- Holds a sight glass against the side of a gear case, so that the oil level can be read from in front.
- Datum: the middle of the case's machined pad, 68 mm wide and 104 mm high, which the part may not overhang.
- The pad has four M5 threads, 12 mm deep, 24 mm to each side and 42 mm up and down.
- On the pad lies a rubber gasket, 1.6 mm thick when squeezed. Glass and frame must both bear on it in one plane.
- Glass: 36 x 76 x 4 mm, corners of 6 mm radius. In front of it lies a rubber cushion of the same outline, 1 mm thick free and 0.8 mm squeezed, open over 27 x 68 mm.
- The scale behind the glass measures 26.6 x 67.6 mm.
- No pressure but the oil's own head. Operators pass and wipe the glass.
- Quantity: 100 a year.

Glass cracks when it is pinched or bent, so the recess behind the window decides this part. It is 4.8 mm deep: 4 mm of glass and 0.8 mm of squeezed cushion. The glass then ends flush with the frame's back, and the gasket is pressed evenly under both. At 36.6 x 76.6 mm the recess leaves 0.3 mm round the glass.

The window, 27 x 68 mm, covers none of the scale and still holds 4.5 mm of glass at the sides and 4 mm at the ends.

The frame is 64 x 100 mm and 10 mm thick. The M5 heads sink into counterbores 5 mm deep, which leaves 5 mm of metal to clamp and nothing to catch a sleeve or a cloth. A 1 mm chamfer runs round the outside and the window.

Aluminium 6061 mills quickly, and 100 a year would not pay for a die-casting tool. Outline, recess and window are cut from the back. The front is then faced, counterbored and chamfered, and the frame is tumbled and painted.

The part in build123d (millimetres):

```python
"""Level frame.

The origin is the middle of its back, 1.6 mm in front of the pad's middle, on the squeezed gasket; z points away from the case and y up.
"""

from build123d import *

UP = (0, 0, 1)
DOWN = (0, 0, -1)
FAR = (0, 1, 0)
REAR = (1, 0, 0)
SIDES = (-1, 1)
CUT = Mode.SUBTRACT
UNC_12 = 12.7  # 1/2-13 UNC
CLEAR = {4: 4.5, 5: 5.5, 6: 6.6, 8: 9, 10: 11, 12: 13.5, UNC_12: 13.5, 14: 15.5, 16: 17.5}
LEAD_IN = 1
LEVEL_W, LEVEL_H, LEVEL_T, LEVEL_SCREWS = 64, 100, 10, (48, 84)
LEVEL_WINDOW = (27, 68)
LEVEL_COUNTERBORE = (10, 5)
LEVEL_GLASS = (36, 76, 4)
GLASS_CORNER = 6
CUSHION_GAP = 0.8


def at(origin, way=UP, turn=0):
    """A place whose z points along way, turned about it."""
    across = FAR if abs(way[0]) > 0.5 else REAR
    return Plane(origin, x_dir=across, z_dir=way).location * Rot(0, 0, turn)


def rounds(places, way, d, length, mode=Mode.ADD):
    with Locations(*[at(place, way) for place in places]):
        Cylinder(d / 2, length, align=(Align.CENTER, Align.CENTER, Align.MIN), mode=mode)


def drill(places, way, d, depth):
    rounds(places, way, d, depth, CUT)


def pad(length, width, radius):
    with BuildSketch() as sketch:
        RectangleRounded(length, width, radius)
    return sketch.sketch


def edges_at(part, axis, value):
    """The edges that lie in one plane across an axis (0, 1 or 2)."""
    return ShapeList(e for e in part.edges() if all(abs(tuple(e @ t)[axis] - value) < 1e-4 for t in (0, 0.3, 0.7)))


def on_level(z, places):
    return [(x, y, z) for x, y in places]


LEVEL_CORNERS = [(a * LEVEL_SCREWS[0] / 2, b * LEVEL_SCREWS[1] / 2) for a in SIDES for b in SIDES]


def glass_recess():
    return pad(LEVEL_GLASS[0] + 0.6, LEVEL_GLASS[1] + 0.6, GLASS_CORNER)


with BuildPart() as frame:
    extrude(pad(LEVEL_W, LEVEL_H, 4), LEVEL_T)
    extrude(pad(*LEVEL_WINDOW, 3), LEVEL_T, mode=CUT)
    chamfer(edges_at(frame, 2, LEVEL_T), LEAD_IN)
    extrude(glass_recess(), LEVEL_GLASS[2] + CUSHION_GAP, mode=CUT)
    drill(on_level(0, LEVEL_CORNERS), UP, CLEAR[5], LEVEL_T)
    drill(on_level(LEVEL_T, LEVEL_CORNERS), DOWN, *LEVEL_COUNTERBORE)

result = frame.part
```
